Between the two decks of a quadcopter, 35 mm apart, the front bay needs a wall that keeps out knocks and fingers and feeds cooling air to a 3 W image processor. Coordinates are from the aircraft's centre, nose toward -y, heights from the lower deck. The processor is 26 x 26 x 13 mm and stands at (0, -90). Two 6 mm standoffs at (±18.5, -99) join the decks and can locate the housing, which is lowered over them before the upper deck closes. Side panels take over at y = -76, with their outer faces at x = ±24.3. A camera arm swings in front and needs 43 mm clear round (0, -151). Stay within x = ±34, because the aircraft's arms begin there. No outside load acts on it. 300 a year.

With the decks above and below, the housing needs only a wall and a way to stay put. I make a 1.2 mm wall in PA12, 34.8 mm high, so that 0.2 mm remains under the upper deck and the housing does not set the spacing. Two sleeves with 6.4 mm bores slip over the standoffs and are tied to the wall by 2 mm webs. It needs no screws.

The front is hollowed back to about y = -105 between corners at y = -114, and the corners stay 44 mm from the camera's axis.

On each flank a scoop stands out to x = 31 with its mouth toward the nose. The mouth is 5.4 mm wide and 21 mm high, and it leads through the wall beside the processor. Sleeves, webs and two angled ducts in one piece would need side cores in a mould. At 300 a year I print it in nylon powder.

The part in build123d (millimetres):

```python
"""Nose housing. Its front is hollowed for the swing of the camera arm; an air inlet stands out on each side.
Here z counts from the ground under the aircraft's feet, so the lower deck's upper face is at z = 41.5."""

import math
from build123d import *

RUBBER_FOOT_H = 10  # height
PLATE_T = 3.5
HOLDER_T, BELLY_H = 3, 25
BELLY_Z = RUBBER_FOOT_H + HOLDER_T
KEEL = BELLY_Z + BELLY_H  # the underside of the bottom plate
BAY_H = 35  # between the bottom and top plates
DECK = KEEL + PLATE_T
CEILING = DECK + BAY_H
SPACER_D = 6
NOSE_POST = (18.5, -99)
NOSE_Y = -115
NOSE_HOLLOW = 10
EAR_Y = 76
WALL, SIDE_X, PLAY = 1.2, 24.3, 0.2
BOSS_D = 5.2


def both(points):
    """The points and their mirror images across the middle of the aircraft."""
    return [(side * p[0], *p[1:]) for p in points for side in (1, -1)]


def whole(half):
    """A half outline, closed by its mirror image."""
    return list(half) + [(-p[0], *p[1:]) for p in reversed(half) if p[0]]


def outline(corners):
    """A flat face through corners (x, y), or (x, y, radius) where one is rounded."""
    spots, runs = [Vector(c[0], c[1]) for c in corners], []
    for k, c in enumerate(corners):
        here, back, ahead = spots[k], (spots[k - 1] - spots[k]).normalized(), (spots[(k + 1) % len(spots)] - spots[k]).normalized()
        half = math.radians(back.get_angle(ahead)) / 2
        if len(c) > 2 and c[2]:
            run = c[2] / math.tan(half)
            runs.append((here + back * run, here + (back + ahead).normalized() * (c[2] / math.sin(half) - c[2]), here + ahead * run))
        else:
            runs.append((here,))
    edges = []
    for run, following in zip(runs, runs[1:] + runs[:1]):
        if len(run) > 1:
            edges.append(Edge.make_three_point_arc(*run))
        edges.append(Edge.make_line(run[-1], following[0]))
    face = Face(Wire(edges))
    return face if face.normal_at().Z > 0 else -face


def level(z):
    return Plane.XY.offset(z)


def prism(corners, z0, z1):
    return Solid.extrude(level(z0) * outline(corners), (0, 0, z1 - z0))


def block(x0, x1, y0, y1, z0, z1):
    return Solid.make_box(abs(x1 - x0), abs(y1 - y0), abs(z1 - z0), Plane((min(x0, x1), min(y0, y1), min(z0, z1))))


def rod(d, start, way, length):
    return Solid.make_cylinder(d / 2, length, Plane(start, z_dir=way))


def inset(corners, d):
    """The corners of an anticlockwise outline, moved inward by d."""
    out = []
    for k, c in enumerate(corners):
        here = Vector(c[0], c[1])
        a, b = (here - Vector(*corners[k - 1][:2])).normalized(), (Vector(*corners[(k + 1) % len(corners)][:2]) - here).normalized()
        spot = here + (Vector(-a.Y, a.X) + Vector(-b.Y, b.X)) * (d / (1 + a.dot(b)))
        radius = c[2] and max(c[2] - math.copysign(d, a.cross(b).Z), 0.6) if len(c) > 2 else 0
        out.append((spot.X, spot.Y, radius))
    return out


def bosses(places, z0, z1, d=BOSS_D):
    return [rod(d, (x, y, z0), (0, 0, 1), z1 - z0) for x, y in places]


def sleeves(post, z0, z1, wall_x):
    """Sleeves round a pair of standoffs, each tied to the wall, and their bores."""
    x, y = post
    solid = bosses(both([post]), z0, z1, SPACER_D + 2 * PLAY + 2) + [block(side * x, side * wall_x, y - 1, y + 1, z0, z1) for side in (1, -1)]
    return solid, bosses(both([post]), DECK, CEILING, SPACER_D + 2 * PLAY)


SCOOP, SCOOP_Z = [(SIDE_X - 0.5, -89), (31, -89), (30.5, -80, 3), (SIDE_X - 0.5, -76.6)], (DECK + 1, DECK + 24.5)

plan = whole([(11.5, NOSE_Y + NOSE_HOLLOW, 20), (SIDE_X, NOSE_Y + 0.8, 1.5), (SIDE_X, -EAR_Y + 2 * WALL)])
solid, bores = sleeves(NOSE_POST, DECK, CEILING - PLAY, SIDE_X - 0.5)
duct = [(SIDE_X - 2, -87.6), (SIDE_X, -87.6), (SIDE_X, -90), (29.7, -90), (29.2, -80.8, 2), (SIDE_X - 0.5, -78.2), (SIDE_X - 2, -78.2)]
with BuildPart() as nose:
    with BuildSketch(level(DECK)):
        add(outline(plan))
        add(outline(inset(plan, WALL)), mode=Mode.SUBTRACT)
        add(outline(whole([(40, -EAR_Y - PLAY), (40, 0)])), mode=Mode.SUBTRACT)
    extrude(amount=BAY_H - PLAY)
    add(solid)
    add(bores, mode=Mode.SUBTRACT)
    for side in (1, -1):
        add(prism([(side * p[0], *p[1:]) for p in SCOOP], *SCOOP_Z))
        add(prism([(side * p[0], *p[1:]) for p in duct], SCOOP_Z[0] + WALL, SCOOP_Z[1] - WALL), mode=Mode.SUBTRACT)

result = nose.part
```
